A crossed roller bearing lets the head of a strut twist slowly on its rod, and its inner ring has to be clamped onto the rod's journal, which is of aluminium 6061-T6 and threaded M40 × 1. Take the ring's upper face as datum. The ring has a 40 mm bore and a shoulder that must not be covered beyond 47.5 mm; the outer ring, which does not turn with it, begins at 51.5 mm. Around and above is a 58 mm bore with 14 mm of height. When the strut pulls, up to 7.4 kN passes through the clamping piece. It is tightened from above, inside that bore. Annual need: 120.

The clamp may touch the inner ring but must clear the outer one. So the nut has a 47 mm nose, 1 mm high, under a 52 mm body. The nose presses only on the inner ring, and the body passes over the outer ring with 1 mm of air.

At 7.4 kN the nose bears on 478 mm², about 15 MPa. The nut is of 42CrMo4, blackened against rust, so the thread is weakest in the aluminium journal. Over 5 mm of full thread, with half of the 39 mm cylinder counted as metal, 306 mm² shear at 24 MPa; 6061-T6 yields in shear at about 160 MPa.

A hook spanner would not fit between the nut and the 58 mm bore, where only 3 mm is free. Four 3 mm holes on a 23 mm radius take a pin spanner from above. They leave 1.5 mm of metal to the thread and to the rim.

Thread and clamping face are turned in one chucking, so the face is square to the thread and does not tilt the ring. The back and the holes follow. At assembly the thread gets thread locker, so that the head's twisting to and fro does not work the nut loose.

The model, in CadQuery:

```python
"""Twist locknut."""

import math
import cadquery as cq

POINT_ANGLE = 140
EDGE = 0.5  # lead-in chamfer
CONE_NECK_D = 47
TWIST_TAP_D, TWIST_NUT_D, TWIST_NUT_T, TWIST_NUT_NOSE, TWIST_HOLE_R = 40, 52, 6, 1, 23
RING_HOLE_D = 3
RING_HOLE_DEPTH = 3


def point_length(d):
    return d / 2 / math.tan(math.radians(POINT_ANGLE / 2))


def drilled(d, depth):
    """What a drill takes under z = 0."""
    return (
        cq.Workplane("XZ")
        .polyline([(0, 0), (d / 2, 0), (d / 2, -depth), (0, -depth - point_length(d))])
        .close()
        .revolve(360, (0, 0), (0, 1))
    )


ring_hole = drilled(RING_HOLE_D, RING_HOLE_DEPTH).val()
ring_holes = (
    cq.Workplane("XY", origin=(0, 0, TWIST_NUT_T))
    .polarArray(TWIST_HOLE_R, 0, 360, 4)
    .eachpoint(lambda loc: ring_hole.moved(loc), useLocalCoordinates=True)
)

nut = (
    cq.Workplane("XY", origin=(0, 0, TWIST_NUT_NOSE))
    .circle(TWIST_NUT_D / 2)
    .extrude(TWIST_NUT_T - TWIST_NUT_NOSE)
    .edges("%CIRCLE")
    .chamfer(EDGE)
    .union(cq.Workplane("XY").circle(CONE_NECK_D / 2).extrude(TWIST_NUT_NOSE))
    .faces(">Z")
    .workplane(origin=(0, 0, TWIST_NUT_T))
    .hole(TWIST_TAP_D)
    .cut(ring_holes)
)

result = nut
```
